Two equal gears in a robot's wrist lie 84 mm apart and must turn the same way. A third gear between them passes the drive on.

Datum: the floor of the gear case, outward positive.
- Both neighbours: module 1.5, 28 teeth, 20° pressure angle, teeth from 16 to 26 mm.
- The new gear's axis is midway, on a fixed pin with a 6000 ball bearing (10 × 26 × 8) from 16 to 24 mm. The bearing is fitted from the case floor's side.
- The case's cover lies at 30.5 mm.
- Torque 5 N m at peak, in both directions; speed up to 4,000 rpm; runs in grease.
- No tooth grinding: it is bought in and too dear for this drive.
- Quantity: 300 a year.

The spacing fixes the gear: 42 mm from each neighbour at module 1.5 means 28 teeth, and the face is the same 10 mm.

5 N m at a 21 mm radius is 238 N on a tooth, or 238 / (10 × 1.5) = 16 MPa before the tooth's form factor. This load leaves room for 42CrMo4 tempered to 300 HB, which can still be hobbed. The teeth are finish-hobbed last, on the ground bore. No quench follows to warp them, and the flanks need no grinding.

Both meshes push the gear the same way, so the bearing carries 476 N. The outer ring turns under that load and would creep if loose, so its bore is 25.99 mm, a light press. A lip with a 22 mm bore, 2 mm thick, stops the ring at the outer side.

Between bore and tooth roots 6 mm of rim remain, four modules.

The model, in CadQuery:

```python
"""Idler. The floor of the gear case is at z = 60, and z rises outward."""

import math
import cadquery as cq

RING_FIT = 0.01  # bearing seats, k5 and M6
LEAD_IN = 0.5


def polar(radius, angle):
    return radius * math.cos(math.radians(angle)), radius * math.sin(math.radians(angle))


# The bar is quenched and tempered to 300 HB first, and the teeth are finish-hobbed last, on the ground bore, to ISO 1328 grade 6 for 8.8 m/s at the pitch circle.
module, teeth = 1.5, 28
start, end = 76, 86
outside = 45 / 2
seat, shoulder = (26 - RING_FIT) / 2, 84
bore = 22 / 2


def tooth_flank(module, teeth):
    """(radius, half angle) at the root and at the start, middle and tip of a 20 degree involute."""
    pitch, pressure = module * teeth / 2, math.radians(20)
    base, root, tip = pitch * math.cos(pressure), pitch - 1.25 * module, pitch + module
    involute = lambda angle: math.tan(angle) - angle
    half = lambda r: math.degrees((math.pi / 2 - BACKLASH) / teeth + involute(pressure) - involute(math.acos(min(base / r, 1))))
    flank_start = max(base, root + 0.25 * module)
    return [(r, half(r)) for r in (root, flank_start, (flank_start + tip) / 2, tip)]


BACKLASH = 0.05  # times the module


def toothed(module, teeth, start, end):
    """A spur gear with a tooth on +x."""
    flank = tooth_flank(module, teeth)
    outline = cq.Workplane("XY", origin=(0, 0, start))
    for k in range(teeth):
        left, right = ([polar(r, k * 360 / teeth + side * half) for r, half in flank] for side in (-1, 1))
        outline = outline.lineTo(*left[0]) if k else outline.moveTo(*left[0])
        outline = (
            outline.lineTo(*left[1])
            .threePointArc(left[2], left[3])
            .lineTo(*right[3])
            .threePointArc(right[2], right[1])
            .lineTo(*right[0])
        )
    return outline.close().extrude(end - start)


# The closed half section, with a lead-in on each square outer corner.
blank = (
    cq.Workplane("XZ")
    .polyline([
        (outside - LEAD_IN, start),
        (outside, start + LEAD_IN),
        (outside, end - LEAD_IN),
        (outside - LEAD_IN, end),
        (bore + LEAD_IN, end),
        (bore, end - LEAD_IN),
        (bore, shoulder + LEAD_IN),
        (bore + LEAD_IN, shoulder),
        (seat, shoulder),
        (seat, start + LEAD_IN),
        (seat + LEAD_IN, start),
    ])
    .close()
    .revolve(360, (0, 0), (0, 1))
)

result = blank.intersect(toothed(module, teeth, start, end))
```
